The circuit board of a prosthetic hand needs a shell at the back of the hand that holds it while clear resin is poured round it, and that then protects it from sweat and knocks. The board is 23.2 x 16.2 x 0.8 mm with 1 mm corners; parts up to 2.55 mm high face outward, among them a lamp 10 mm and 6 mm from its centre lines (at the top right, seen from outside with the wrist up and the board's long sides level) that must be seen, and ten wires of 0.8 mm are soldered to the inner side and must end up buried. There is room for 30 x 22 mm, 9 mm deep, where silicone bonds the shell to the wrist's base and the gear frame, and 1,500 are needed a year.

The shell is also the mould for the resin, so it is an open tray with its closed face outward. ABS, injection moulded, gives a thin wall and a clean outside. It measures 26 x 19 x 7 mm with 1.1 mm walls, which leaves about 0.25 mm round the board.

Four small ledges hold the board 4 mm above the outer face. The parts then have 2.9 mm for their 2.55. On the wires' side 2.2 mm remains below the rim, enough to cover 0.8 mm wires with resin.

A slit of 1.1 x 3 mm in the closed face shows the lamp, and the clear resin seals it. The rim has one notch, 2.6 mm wide and 2.2 deep, which must be taped, like the slit, while the resin is poured. The outer edges are rounded by 1.5 mm, as a glove lies on them. Walls and ledges all draw toward the open side, so a plain two-part mould does.

The part in build123d (millimetres):

```python
"""Controller housing. The origin is the middle of the outer face; +Z points into the hand, +Y to the wrist."""

import math
from build123d import *

HOUSING = (26, 19, 7)
HOUSING_WALL = 1.1
BOARD_LEDGE = 4
LAMP_SLIT = (10, 6)
DRAFT = 1


def drafted(size, radius, z0, z1, at=(0, 0), draft=DRAFT):
    """A block with round corners that has its size at z0 and narrows toward z1."""
    less = abs(z1 - z0) * math.tan(math.radians(draft))
    with BuildPart() as block:
        with BuildSketch(Plane((*at, z0))):
            RectangleRounded(*size, radius)
        with BuildSketch(Plane((*at, z1))):
            RectangleRounded(size[0] - 2 * less, size[1] - 2 * less, max(radius - less, 0.2))
        loft(ruled=True)
    return block.part


def grown(size, by):
    return (size[0] + 2 * by, size[1] + 2 * by)


def housing_body(inset=0.0):
    with BuildPart() as body:
        add(drafted(grown(HOUSING, -inset), 1.8 - inset, HOUSING[2], inset))
        fillet(body.edges().group_by(Axis.Z)[0], 1.5 - inset)
    return body.part


wide, high, deep = HOUSING
with BuildPart() as housing:
    add(housing_body())
    add(housing_body(HOUSING_WALL), mode=Mode.SUBTRACT)
    # Ledges for the board
    for x in (-1, 1):
        add(drafted((2.4, 1.2), 0.3, HOUSING_WALL - 0.3, BOARD_LEDGE, (x * (wide / 2 - HOUSING_WALL - 0.4), 0)))
        add(drafted((1.2, 2.4), 0.3, HOUSING_WALL - 0.3, BOARD_LEDGE, (x * 7, x * (high / 2 - HOUSING_WALL - 0.4))))
    # A slit for the lamp, and a notch in the rim
    add(drafted((1.1, 3), 0.4, -0.1, HOUSING_WALL + 0.2, (-LAMP_SLIT[0], LAMP_SLIT[1])), mode=Mode.SUBTRACT)
    add(drafted((2.6, 3), 0.3, deep, deep - 2.2, (-wide / 2 + 3.2, -high / 2)), mode=Mode.SUBTRACT)

result = housing.part
```
